This part holds one rotor blade and turns it in pitch. The blade pulls with 330 N at 2,710 rpm.

Distances run from the mast's axis along a fixed 3 mm spindle. Two ball bearings, 3 × 8 × 4 mm, occupy 8.5 to 12.5 and 17.5 to 21.5 mm. Between them a thrust bearing, 8 mm across, takes the pull on its inner face at 13.7 mm. All of them go on from the ends.

The blade's root is 6 mm thick. Its M3 × 16 bolt stands square to the spindle at 35 mm, and the root ends 10 mm nearer the mast. A link drives the pitch through a ball on an M2 stud; the ball's centre is 2 mm along and 14.4 mm to the side, and the stud's shoulder is 3.2 mm short of it. The hub is 14.6 mm across.

Front and rear rotors turn opposite ways. 240 a year, for both.

Because the rotors turn opposite ways, the grip is symmetrical above and below its middle plane. Turned over, it serves the other rotor, so all 240 are alike.

A 12 mm barrel holds the bearings. The inner seat is a press fit. The outer bore, 8.04 mm, runs in from the tip to a shoulder at 13.7 mm, where the thrust bearing takes the pull; the outer ball bearing is bonded so that it carries none.

The barrel swells to a fork 17 mm wide with a 6.1 mm slot that starts at 23.5 mm, which clears the root by 1.5 mm. The bore thins each cheek to 1.5 mm at the bolt: 165/(3 × 1.5) = 37 MPa, low for 6061-T6. Shallow cups seat the bolt's head and nut.

The pitch horn reaches back beside the hub with 1.5 mm to spare. The grip is milled from two sides, bored from both ends, slotted and anodised.

CAD program (FreeCAD, mm):

```python
"""Blade grip. x along the blade from the mast, the pitch horn on +y. Turned over, it serves the other rotor."""

import math
import FreeCAD as App
import Part
from FreeCAD import Vector

X, Y, Z = Vector(1, 0, 0), Vector(0, 1, 0), Vector(0, 0, 1)
LEAD_IN = 0.3
METAL_PRESS = 0.01
BOND_GAP = 0.04
GRIP_BEARING = (3, 8, 4, 4.8)
THRUST_BEARING, THRUST_SHIM = (3, 8, 3.5), (3, 6, 0.3)  # F3-8M and DIN 988: they take a blade's 330 N of pull at 2,710 rpm
SPINDLE_L = 43
GRIP_FROM, FORK_FROM, SHOULDER_TO, SLOT_FROM, BLADE_BOLT = 8.5, 18.5, 23, 23.5, 35
BARREL_D, FORK_W, FORK_H, FORK_END_D, TAPER_FROM = 12, 17, 10.4, 11, 26
SLOT_H, SLOT_R, FORK_LEAD_IN = 6.1, 1.5, 0.3  # the outer bearings' bore runs on through the cheeks
GRIP_BOSS_D, GRIP_BOSS_H, GRIP_RIB, GRIP_CUP_D, GRIP_CUP_H = 8.6, 11, 1.6, 6.8, 0.9  # the bolt's head and its nut sit in shallow cups
BLADE_BOLT_HOLE = 3.1
HORN_IN, HORN_OUT, HORN_H, GRIP_BALL_X = 8.8, 11.2, 4.6, 2
GRIP_WAIST_D = 6.5


def polar(radius, degrees):
    return radius * math.cos(math.radians(degrees)), radius * math.sin(math.radians(degrees))


def outline(points):
    """A polygon."""
    return Part.Face(Part.makePolygon(points + points[:1]))


def bore(diameter, start, direction, depth):
    """A cutter for a plain hole from start along direction."""
    return Part.makeCylinder(diameter / 2, depth, start, direction)


def led_in(diameter, start, way, depth, edge=LEAD_IN):
    """A cutter for a hole with a chamfered mouth, on the x axis from start towards +x (way 1) or -x (way -1)."""
    r, end = diameter / 2, start + way * depth
    profile = [(start, 0), (start, r + edge), (start + way * edge, r), (end, r), (end, 0)]
    return outline([Vector(x, y, 0) for x, y in profile]).revolve(Vector(), X, 360)


GRIP_SEAT = GRIP_BEARING[1] - METAL_PRESS
GRIP_OUTER_SEAT = GRIP_BEARING[1] + BOND_GAP
OUTER_BEARING_X = SPINDLE_L / 2 - GRIP_BEARING[2]
THRUST_X = OUTER_BEARING_X - THRUST_SHIM[2] - THRUST_BEARING[2]
GRIP_TOP = GRIP_BOSS_H / 2 + GRIP_CUP_H

barrel, widest, tip = BARREL_D / 2, FORK_W / 2, BLADE_BOLT + FORK_END_D / 2

# the fork swells from the barrel in a round shoulder
run, rise = SHOULDER_TO - FORK_FROM, widest - barrel
shoulder_r = (run ** 2 + rise ** 2) / (2 * rise)
middle = math.asin(run / shoulder_r) / 2
shoulder = Part.Arc(
    Vector(FORK_FROM, 0, barrel),
    Vector(SHOULDER_TO - shoulder_r * math.sin(middle), 0, widest - shoulder_r * (1 - math.cos(middle))),
    Vector(SHOULDER_TO, 0, widest),
).toShape()
sides = Part.makePolygon([
    Vector(SHOULDER_TO, 0, widest), Vector(tip + 1, 0, widest), Vector(tip + 1, 0, 0),
    Vector(FORK_FROM, 0, 0), Vector(FORK_FROM, 0, barrel),
])
fork = Part.Face(Part.Wire([sides, shoulder])).revolve(Vector(), X, 360)

corner = polar(FORK_END_D / 2, 70)
half = [(FORK_FROM, widest + 0.5), (TAPER_FROM, widest + 0.5), (BLADE_BOLT + corner[0], corner[1])]
points = [Vector(x, y, -FORK_H / 2) for x, y in half[::-1] + [(x, -y) for x, y in half]]
end = Part.Arc(points[-1], Vector(tip, 0, -FORK_H / 2), points[0]).toShape()
plan = Part.Face(Part.Wire([Part.makePolygon(points), end]))
fork = fork.common(plan.extrude(Z * FORK_H))

# the barrel runs out over the cheeks as a crown
crown = outline([
    Vector(GRIP_FROM, 0, 0), Vector(GRIP_FROM, barrel - LEAD_IN, 0), Vector(GRIP_FROM + LEAD_IN, barrel, 0),
    Vector(FORK_FROM, barrel, 0), Vector(BLADE_BOLT - 3, FORK_H / 2 - 0.1, 0), Vector(BLADE_BOLT - 3, 0, 0),
]).revolve(Vector(), X, 360)

half = [(GRIP_FROM + 2, barrel - 0.2), (FORK_FROM, GRIP_TOP), (BLADE_BOLT - 3.5, GRIP_TOP)]
rib = outline([Vector(x, -GRIP_RIB / 2, z) for x, z in half + [(x, -z) for x, z in half[::-1]]]).extrude(Y * GRIP_RIB)

boss = Part.makeCylinder(GRIP_BOSS_D / 2, 2 * GRIP_TOP, Vector(BLADE_BOLT, 0, -GRIP_TOP))
boss.rotate(Vector(BLADE_BOLT, 0, 0), Z, 180)  # the seam goes inside the rib

horn = outline([Vector(x, y, -HORN_H / 2) for x, y in [
    (GRIP_BALL_X, HORN_IN), (GRIP_FROM - 2, HORN_IN), (GRIP_FROM, HORN_IN - 2), (GRIP_FROM, barrel - 1), (SHOULDER_TO, barrel - 1),
    (SHOULDER_TO, widest - 0.6), (GRIP_FROM, HORN_OUT), (GRIP_BALL_X, HORN_OUT),
]]).extrude(Z * HORN_H)
horn_end = Part.makeCylinder(HORN_H / 2, HORN_OUT - HORN_IN, Vector(GRIP_BALL_X, HORN_IN, 0), Y)

grip = fork.multiFuse([crown, rib, boss, horn, horn_end]).removeSplitter()

slot = Part.makeBox(30, 2 * FORK_W, SLOT_H, Vector(SLOT_FROM, -FORK_W, -SLOT_H / 2))
slot = slot.makeFillet(SLOT_R, [e for e in slot.Edges if e.BoundBox.YLength > FORK_W])

for cutter in (
    bore(GRIP_CUP_D, Vector(BLADE_BOLT, 0, -GRIP_BOSS_H / 2), -Z, GRIP_CUP_H),
    bore(GRIP_CUP_D, Vector(BLADE_BOLT, 0, GRIP_BOSS_H / 2), Z, GRIP_CUP_H),
    slot,
    led_in(GRIP_OUTER_SEAT, tip + 1, -1, tip + 1 - THRUST_X, FORK_LEAD_IN + 1),  # starts clear of the round tip
    led_in(GRIP_SEAT, GRIP_FROM, 1, GRIP_BEARING[2]),
    bore(GRIP_WAIST_D, Vector(0, 0, 0), X, BLADE_BOLT),
    bore(BLADE_BOLT_HOLE, Vector(BLADE_BOLT, 0, -GRIP_BOSS_H), Z, 2 * GRIP_BOSS_H),
    bore(2, Vector(GRIP_BALL_X, HORN_IN, 0), Y, 5),
):
    grip = grip.cut(cutter)

result = grip
Part.show(result)
```
